A 120 g toy quadcopter flies on four geared rotors, two turning each way. This is the clockwise propeller, seen from above; 200,000 a year. Heights are from the shaft's shoulder, where its round part ends.

- Lift: 0.29 N in hover and 0.44 N at full throttle, where the drive gives 5.7 mN m at 5,050 rpm.
- Neighbouring rotor axes are 170 mm apart, and the whole craft must stay within 340 mm.
- Shaft: 2.96 mm round below the shoulder; then a hexagon, 2.5 mm across flats and 2.4 mm long; then a neck of 2.4 mm, 1.0 mm long.
- An M1.6 screw, head 3.2 mm, tightens on the neck's end.
- A bush flange at -5.8 mm carries the resting rotor; leave 0.3 mm there.
- A motor hood, its top at +0.2 mm, begins 8.4 mm from the axis. The blades pass over it.
- It will hit walls and fingers.

A large, slow disc gives the most lift for the power, so I go to 139 mm, which still leaves 31 mm to the next disc. Polypropylene bends when it hits something, and moulds in thin sections.

Seen from above, the blade is about 19 mm wide near the root and 11 mm at the tip. Its angle falls from about 28 degrees at 14 mm radius to 11 degrees at the tip, as the speed rises outward. At mid-chord it is about 1.1 mm thick near the root and 0.8 mm at the tip, where mass does most harm. Whether it reaches 0.44 N within 5.7 mN m has to be tested.

At full throttle the tip meets a finger at 37 m/s, and edges cut square would meet it with sharp corners. So the blade's edge, 0.75 mm thick at its thinnest, is rounded by 0.3 mm above and below, all the way round. A narrow flat stays between the two rounds for the mould's parting line. This takes away the sharp corners, but not the blow.

The hub is 18.5 mm tall, because the blades must clear the motor hood while the hub's foot reaches down to the bush. The round bore centres it and the hexagon drives it, each with 0.05 mm of play. A 1.0 mm web lies under the screw's head, which is reached through a 3.9 mm well.

The part in CadQuery (millimetres):

```python
"""Propeller A. It turns about z, and z = 0 lies 18.8 below the shaft's shoulder."""

import math
import cadquery as cq

DRAFT = math.tan(math.radians(0.7))
FIT = 0.1  # play of the web's hole round the shaft's neck, on the diameter
LEAD = 0.3  # lead-in chamfers
JOURNAL = 3
SHAFT_Z = -11.4
SHAFT_L = 33.6
SHAFT_D, SHAFT_TOP = JOURNAL - 0.04, SHAFT_Z + SHAFT_L
SHAFT_HEX, SHAFT_HEX_L, SHAFT_NECK, SHAFT_NECK_L, HUB_PLAY = 2.5, 2.4, 2.4, 1, 0.05  # the propeller's seat
SHOULDER = SHAFT_TOP - SHAFT_NECK_L - SHAFT_HEX_L
BUSH_FLANGE = (5.5, 0.5)
END_FLOAT = 0.6  # a rotor's play along its axis, half of it under the hub; the parts that set it stray by 0.4 together
TUBE_TOP = 12.5
PROP_R, PROP_Z, PITCH, TWIST_R, CAMBER = 69.5, 30.3, 92, 14, 0.012
BLADE = [(5, -5.7), (13.2, -12.4), (PROP_R, -5.6), (PROP_R, 5.8), (10, 7.2)]  # trailing edge out, leading edge back
BLADE_ROOT, BLADE_TIP, TIP_R, EDGE_R = 1.3, 0.85, 3.5, 0.3  # EDGE_R rounds the blade's edge above and below, for fingers
HUB_D, HUB_Z, HUB_TOP, HUB_BORE, HUB_HOLE = 6.2, TUBE_TOP + BUSH_FLANGE[1] + END_FLOAT / 2, 31.8, 3.9, SHAFT_NECK + FIT


def post(d, root, tip, draft=DRAFT):
    """A round boss or core pin, d across at its tip and drafted toward its root."""
    high = abs(tip - root)
    start, way = cq.Vector(0, 0, root), cq.Vector(0, 0, tip - root)
    if draft:
        return cq.Solid.makeCone(d / 2 + draft * high, d / 2, high, start, way)
    return cq.Solid.makeCylinder(d / 2, high, start, way)


def lead_in(d, z, way):
    """The chamfer at the mouth, at z, of a hole that runs that way along z."""
    return post(d - 0.1, z - way * 0.1, z + way * (LEAD + 0.05), 1)


def blade_line(r, hand, half=14):
    """The camber line at radius r as three Bezier points, and the blade's thickness at each."""
    slope = hand * PITCH / (2 * math.pi) * r / (r * r + TWIST_R ** 2)
    thick, sag = BLADE_ROOT + (BLADE_TIP - BLADE_ROOT) * math.sin(math.pi / 2 * abs(r) / 72) ** 2, CAMBER * half ** 2
    thin = 0.003 * half ** 2
    return [(cq.Vector(r, y, PROP_Z + slope * y - k * sag), thick - k * thin) for y, k in ((-half, 1), (0, -1), (half, 1))]


BLADE_STATIONS = [4.5 * k for k in range(-16, 17)]


def propeller(hand):
    """hand 1 turns anticlockwise, seen from above."""
    sections = []
    for r in BLADE_STATIONS:
        top, under = ([p + cq.Vector(0, 0, way * t / 2) for p, t in blade_line(r, hand)] for way in (1, -1))
        sections.append(cq.Wire.assembleEdges([
            cq.Edge.makeBezier(top),
            cq.Edge.makeLine(top[2], under[2]),
            cq.Edge.makeBezier(under[::-1]),
            cq.Edge.makeLine(under[0], top[0]),
        ]))

    outline = [(way * r, way * hand * c) for way in (1, -1) for r, c in BLADE]
    prop = cq.Workplane("XY", origin=(0, 0, HUB_Z)).polyline(outline).close().extrude(30)
    for r, radius in ((PROP_R, TIP_R), (BLADE[0][0], 2), (BLADE[1][0], 2), (BLADE[4][0], 30)):  # no corner is left to break the edge's round
        prop = prop.edges("|Z").filter(lambda e: abs(abs(e.Center().x) - r) < 0.01).fillet(radius)
    prop = prop.intersect(cq.Workplane(obj=cq.Solid.makeLoft(sections)))
    prop = prop.edges("not |Z").fillet(EDGE_R)

    prop = prop.union(post(HUB_D - 0.3, PROP_Z, HUB_Z)).union(post(HUB_D, PROP_Z, HUB_TOP, 0))
    hexagon = (
        cq.Workplane("XY", origin=(0, 0, SHOULDER))
        .polygon(6, (SHAFT_HEX + HUB_PLAY) / math.cos(math.pi / 6))
        .extrude(SHAFT_HEX_L)
    )
    return (
        prop.cut(post(HUB_BORE, HUB_TOP + 1, SHAFT_TOP))
        .cut(post(HUB_HOLE, SHAFT_TOP, SHOULDER, 0))
        .cut(post(SHAFT_D + HUB_PLAY, HUB_Z, SHOULDER, 0))
        .cut(lead_in(SHAFT_D + HUB_PLAY, HUB_Z, 1))
        .cut(hexagon)
    )


result = propeller(-1)
```
